- Swinging arm of a chest-fly exerciser: the forearm pushes one limb up and inward, which raises plates on the other.
- Datum: the pivot axis, which runs fore and aft; x outward, z up, arm at rest. A 22.2 mm pivot hub passes through the arm here.
- A 25.4 mm roller tube, parallel to the pivot, crosses at x 300, z 116.5.
- A 25.4 mm plate post crosses at x 61.5, z −320, pointing outward and 21° up.
- At rest the lower limb leans outward against a 31 mm rubber stop at x 0, z −251.
- A fixed upright lies 25 mm behind the arm's mid-plane.
- Open ends take plugs reaching 13 mm inside.
- Load: 250 N of plates, centred 328 mm from the pivot; 95° of swing.
- 40,000 a year, indoors.

Peak torque is 250 N × 0.328 m = 82 N m, and all of it passes the pivot. One continuous tube, bent there, avoids a welded joint at the worst place.

I use 34.9 mm square S235 tube with a 1.2 mm wall. With the hub's hole through its sides, the section at the pivot sees about 52 MPa. The tube's depth leaves 7.5 mm to the upright.

It turns through 100° at a 160 mm radius, more than four times its depth. The inner wall still shortens by about 11% there and is 29 times as wide as it is thick, so it would buckle if the tube were bent empty. The tube is bent over a close-fitting mandrel, which holds that wall flat. The straight limbs, 228 and 232 mm long, give the bending machine something to clamp and place roller, post and stop on flat faces.

Holes are drilled in a jig after bending: 22.6 mm for the hub and 25.8 mm for the two tubes, close enough to weld. Each limb runs 34 mm past its tube, which leaves room for the end plug. The arm is powder coated after welding.

The part in OpenSCAD (millimetres):

```openscad
// Butterfly arm.

$fn = 96;

INCH = 25.4;
TUBE = 1.375 * INCH; // square frame tube
CORNER = 2.4;
WALL = 1.2;
PIPE_HOLE = 65 / 64 * INCH;
HALF = TUBE / 2;
ARM = [11, 21, 228, 232];
BEND = 160;
ARM_POST_AT = 198;
ARM_ROLLER_AT = 194;
HUB_HOLE = 57 / 64 * INCH;
eps = 0.01;

module rounded_square(size, r) {
    offset(r = r, $fn = 96)
        square(size - 2 * r, center = true);
}

module square_section(size = TUBE, wall = WALL) {
    difference() {
        rounded_square(size, CORNER);
        rounded_square(size - 2 * wall, CORNER - wall);
    }
}

function bend_centre(lever) =
    let (middle = 135 + (lever[0] + lever[1]) / 2)
    [-BEND * cos(middle), 0, -BEND * sin(middle)];

module upper(lever, along) {
    translate(bend_centre(lever))
        rotate([0, 90 - lever[0], 0])
            translate([-BEND, 0, along])
                children();
}

module lower(lever, along) {
    translate(bend_centre(lever))
        rotate([0, 180 - lever[1], 0])
            translate([BEND, 0, along])
                children();
}

module tube(lever) {
    // straight legs, run slightly into the bend
    upper(lever, -eps)
        linear_extrude(lever[2] + eps)
            square_section();
    lower(lever, -eps)
        linear_extrude(lever[3] + eps)
            square_section();

    translate(bend_centre(lever))
        rotate([90, 0, 0])
            rotate(90 + lever[0])
                rotate_extrude(angle = 90 + lever[1] - lever[0], $fn = 360)
                    translate([BEND, 0])
                        square_section();
}

module cross_hole(d) {
    cylinder(d = d, h = 2 * (HALF + WALL), center = true);
}

difference() {
    tube(ARM);

    // hub hole
    rotate([90, 0, 0])
        cross_hole(HUB_HOLE);

    // post hole
    lower(ARM, ARM_POST_AT)
        rotate([0, -90, 0])
            cross_hole(PIPE_HOLE);

    // roller hole
    upper(ARM, ARM_ROLLER_AT)
        rotate([90, 0, 0])
            cross_hole(PIPE_HOLE);
}
```
